The outer arm of a drone, 1,200 a year, links a hinge sleeve to a motor mount and carries the motor's leads inside. Measured from its inner end, the sleeve (bore 51.1 mm) grips it up to 73 mm and has a 4 mm locating pin on top at 8 mm; the mount, of the same bore, grips from 398 to 571 mm, with its pin on top at 553 mm and a 22 mm passage for the leads on top at 414 mm; a cap, made to suit the bore, closes the end at 576 mm, held by an M4 screw from the left at 564 mm. The rotor, at 526 mm, pulls up with 353 N and must stand upright to the hinge, in rain and spray.

The worst section is where the tube leaves the sleeve: 353 N × 453 mm = 160 N m. A 50.8 mm tube of 6061-T6 with a 1.5 mm wall has a section modulus of 2,780 mm³, so it sees 58 MPa, about a fifth of yield. It weighs 0.36 kg and leaves 0.15 mm all round for bonding or clamping in the bores.

Everything else is sawing and drilling. The two pin holes set the rotor upright, so both are reamed to 4.02 mm in one jig; 0.02 mm of play at a 25 mm radius turns the rotor by less than 0.05° at each pin. The lead hole is 22 mm and pierces only the upper wall, where the mount surrounds it. The ends are chamfered 0.5 mm outside to enter the bores. The tube is painted, but the gripped lengths stay bare for bond and clamp.

CAD program (build123d, mm):

```python
"""Arm tube."""

from build123d import *

ROTOR_R = 1150
FOLD_R = 622  # from the drone's centre to the hinge sleeve's end face, 2 before the tube's inner end
CLEAR = {3: 3.4, 4: 4.5, 5: 5.5, 6: 6.6}  # clearance holes
TUBE_D, TUBE_WALL, TUBE_FROM, TUBE_TO = 50.8, 1.5, 624, 1200
LEAD_IN = 0.5
DOWEL_D = 4
DOWEL_PLAY = 0.02
SLEEVE_DOWEL_X = 10
MOUNT_CABLE_X, MOUNT_CABLE_D, MOUNT_DOWEL_X = -112, 22, 27
CAP_SCREW_X = 38
DOWN = (0, 0, -1)


def rod(start, way, d, length):
    """A cylinder from start along way: the room of a hole."""
    return Solid.make_cylinder(d / 2, length, Plane(start, z_dir=way))


def arm_tube_holes():
    """Start, way and diameter, with x from the tube's inner end. The first two are reamed in one jig, for the dowels."""
    return [*[((r - TUBE_FROM, 0, TUBE_D / 2), DOWN, DOWEL_D + DOWEL_PLAY) for r in (FOLD_R + SLEEVE_DOWEL_X, ROTOR_R + MOUNT_DOWEL_X)],
            ((ROTOR_R + MOUNT_CABLE_X - TUBE_FROM, 0, TUBE_D / 2), DOWN, MOUNT_CABLE_D), ((ROTOR_R + CAP_SCREW_X - TUBE_FROM, TUBE_D / 2, 0), (0, -1, 0), CLEAR[4])]


with BuildPart() as tube:
    with BuildSketch(Plane.YZ):
        Circle(TUBE_D / 2)
        Circle(TUBE_D / 2 - TUBE_WALL, mode=Mode.SUBTRACT)
    extrude(amount=TUBE_TO - TUBE_FROM)
    chamfer(tube.edges().filter_by(GeomType.CIRCLE).group_by(SortBy.RADIUS)[-1], LEAD_IN)
    add([rod(start, way, d, 8) for start, way, d in arm_tube_holes()], mode=Mode.SUBTRACT)

result = tube.part
```
